The push button of a hand-held pipette is also its dial. Its acetal knob stands on a shoulder of a stainless steel spindle, and this part holds it down there.

- The spindle ends in an M3 × 0.5 stud with two flats 2.2 mm apart. The stud stands 4.5 mm out of the knob's floor.
- That floor lies at the bottom of a bore 7.5 mm across and 28.8 mm deep, open at the top. The part is fitted and tightened from there, and has to come off again for service.
- The dial's torque goes through the stud's flats and the thumb's push through the shoulder. The part only clamps, and holds the knob if someone pulls on it.
- We need 50,000 a year.

A hexagon M3 nut, 6.35 mm across corners, would leave a socket only 0.6 mm of wall in a 7.5 mm bore, so this one is round and has a slot for a driver, 1 mm wide and 1.5 mm deep. It is turned from free-cutting brass, which does not gall on the stainless stud.

The height of 6.5 mm is a sum: 4.5 mm of stud, 0.5 mm of gap and 1.5 mm of slot. The gap keeps the driver's blade off the end of the stud, so it can reach the slot's floor.

The stud's flats take away about half of each thread turn. The nut therefore uses the stud's whole length, 4.5/0.5 = 9 turns at most.

At 7 mm across it clears the bore by 0.25 mm a side. Inside its 0.3 mm chamfer the seating face is still 6.4 mm across, which spreads the clamping force on the soft acetal.

CAD program (CadQuery, mm):

```python
"""Locknut."""

import cadquery as cq

STUD_D = 3
LOCKNUT_D, LOCKNUT_H, SLOT_W, SLOT_DEPTH, EDGE = 7, 6.5, 1, 1.5, 0.3

result = (
    cq.Workplane("XY")
    .circle(LOCKNUT_D / 2)
    .extrude(LOCKNUT_H)
    .edges("%CIRCLE")
    .chamfer(EDGE)
    .faces(">Z")
    .workplane()
    .hole(STUD_D)
    .faces(">Z")
    .workplane()
    .rect(LOCKNUT_D + 1, SLOT_W)
    .cutBlind(-SLOT_DEPTH)
)
```
